Keeps dust and fingers off the disc and board of a small optical encoder inside a motor housing. Datum: shaft axis and top of the encoder's base plate, z away from it.

- Base plate: 40 circle with a flat 16.2 from the axis at +x, where motor leads pass. Four centring lips, 1.2 high, follow this outline 1.35 inside it.
- Board: top at z = 12.8, 18.2 radius, flat at 14.4.
- Two screws, 2.2 diameter, go through the board into posts at (−10.8, 10.8) and (10.8, −10.8).
- Two other screw heads on the board reach z = 14.6 at (10.8, 10.8) and (−10.8, −10.8).
- A connector, 15.5 × 3.2, at (0, 13.2) rises to z = 17 and is plugged from outside.
- About 100 °C, no outside load.
- 3,000 a year.

A thin closed shell with bosses is a moulding job, and glass-filled, flame-retardant PBT stays stiff at 100 °C beside live electronics.

The cap repeats the base's outline, flat included, so the leads keep their path. Walls are 1.2 mm, which leaves 0.15 mm round the centring lips. With 1° of draft the inside still clears the board's edge by almost 0.4 mm.

At 16.3 mm high, the underside of the top stands 0.5 mm above the other two screw heads. Two bosses, 4.6 mm across, reach down 2.3 mm from there to the board, so the cap's own screws clamp board and cap together on the posts. The connector comes through a 16.5 × 4.2 mm window and stands 0.7 mm proud, where the plug is easy to reach. The core forms window and screw holes in the direction of opening, so the mould needs no slides.

The model, in CadQuery:

```python
"""Encoder cap."""

from math import cos, radians, sin, tan
import cadquery as cq

DRAFT = 1
ENCODER_D, ENCODER_FLAT = 40, 16.2  # the flat clears the motor leads
POST_PITCH = 21.6
POST_H = 11.2
BOARD_T = 1.6
BOARD_HOLE = 2.4
CAP_H, CAP_WALL, CAP_BOSS_D, CAP_WINDOW = 16.3, 1.2, 4.6, (16.5, 4.2)
HEADER_Y = 13.2


def polar(r, angle):
    return r * cos(radians(angle)), r * sin(radians(angle))


def turned(x, y, angle):
    c, s = polar(1, angle)
    return x * c - y * s, x * s + y * c


def four_ways(points):
    """The points, with any radius that they carry, repeated at each quarter turn."""
    return [(*turned(x, y, 90 * k), *rest) for k in range(4) for x, y, *rest in points]


POSTS = four_ways([(POST_PITCH / 2, POST_PITCH / 2)])
CAP_POSTS = POSTS[1::2]


def cap_body(inset):
    """The cap's drafted outside, or with an inset the room in it."""
    r, flat, h = ENCODER_D / 2 - inset, ENCODER_FLAT - inset, CAP_H - inset
    lean = h * tan(radians(DRAFT))
    flat_side = (
        cq.Workplane("XZ")
        .polyline([(-ENCODER_D, 0), (flat, 0), (flat - lean, h), (-ENCODER_D, h)])
        .close()
        .extrude(ENCODER_D, both=True)
    )
    return (
        cq.Workplane("XZ")
        .polyline([(0, 0), (r, 0), (r - lean, h), (0, h)])
        .close()
        .revolve(360, (0, 0), (0, 1))
        .intersect(flat_side)
        .faces(">Z")
        .edges()
        .fillet(1.4 * CAP_WALL - inset)
    )


cap = cap_body(0).cut(cap_body(CAP_WALL))

boss_h = CAP_H - POST_H - BOARD_T
for x, y in CAP_POSTS:
    foot = cq.Vector(x, y, CAP_H - boss_h)
    cap = cap.union(
        cq.Workplane(obj=cq.Solid.makeCone(CAP_BOSS_D / 2 - 0.1, CAP_BOSS_D / 2, boss_h, foot))
    )

# where the bosses meet the ceiling
cap = (
    cap.edges("%CIRCLE")
    .filter(lambda e: abs(e.Center().z - (CAP_H - CAP_WALL)) < 0.01 and e.radius() < CAP_BOSS_D / 2)
    .fillet(0.3)
)

for x, y in CAP_POSTS:
    foot = cq.Vector(x, y, CAP_H - boss_h)
    cap = cap.cut(
        cq.Workplane(obj=cq.Solid.makeCone(BOARD_HOLE / 2 + 0.05, BOARD_HOLE / 2, boss_h, foot))
    )

window = (
    cq.Workplane("XY", origin=(0, HEADER_Y, CAP_H - CAP_WALL))
    .box(*CAP_WINDOW, CAP_WALL, centered=(True, True, False))
    .edges("|Z")
    .fillet(0.5)
)

result = cap.cut(window)
```
